An operator screen has to go on the plain wall of a control cabinet, and we want a separate panel to carry it.

The wall is 600 mm wide and 1200 mm high; measure from its middle. It has four M5 studs on a rectangle of 530 × 1110 mm, and a 16 mm hole for the screen's cable, 60 mm to the right and 500 mm up. The wall's middle is 1.16 m above the hall floor.

The screen weighs 2.6 kg. Its frame is 380 × 260 mm, with two M5 fixings 350 mm apart at mid-height. People read it standing. One cabinet per portal has it: 12 a year. Dust and knocks are normal.

Standing people set the screen's height. I put its middle 390 mm above the panel's, which is 1.16 + 0.39 = 1.55 m above the floor.

The frame then covers 260 to 520 mm above the middle. The wall's cable hole, at 500 mm, falls behind it, so a matching 16 mm hole in the panel leads the cable straight into the screen and nothing shows or catches.

The panel is flat 3 mm DC01 sheet, 580 × 1170 mm with 8 mm corners. That leaves 10 mm of wall at the sides and 15 mm at top and bottom, so the panel doesn't stick out where it could be hit. Four 5.5 mm holes go over the wall's studs. The screen hangs on two studs of its own, pressed into 5 mm holes.

It is laser-cut without bends, its edges are broken 0.3 mm, and it is powder-coated.

The part in CadQuery (millimetres):

```python
"""Cabinet fascia. Carries the operator panel on the left cabinet's front."""

import cadquery as cq

CLEAR = {3: 3.4, 4: 4.5, 5: 5.5, 6: 6.6, 8: 9, 10: 11, 12: 13.5, 16: 17.5, 20: 22}  # ISO 273 medium
SHEET = 3
EDGE_BREAK = 0.3  # before coating, small cut pieces are tumbled and the others' edges are broken by hand; it is drawn on the larger plates and covers

FASCIA, FASCIA_BOLTS, FASCIA_WAY = (580, 1170), (530, 1110), (60, 500)
SCREEN_Z = 390
SCREEN_BOLTS = [(-175, 0), (175, 0)]


def moved(points, by):
    return [(x + by[0], y + by[1]) for x, y in points]


result = (
    cq.Workplane("XY")
    .box(*FASCIA, SHEET, centered=(True, True, False))
    .edges("|Z")
    .fillet(8)
    .faces("|Z")
    .edges()
    .chamfer(EDGE_BREAK)
    .faces(">Z")
    .workplane(origin=(0, 0, 0))
    .rarray(*FASCIA_BOLTS, 2, 2)
    .hole(CLEAR[5])
    .pushPoints(moved(SCREEN_BOLTS, (0, SCREEN_Z)))
    .hole(5)
    .pushPoints([FASCIA_WAY])
    .hole(16)
)
```
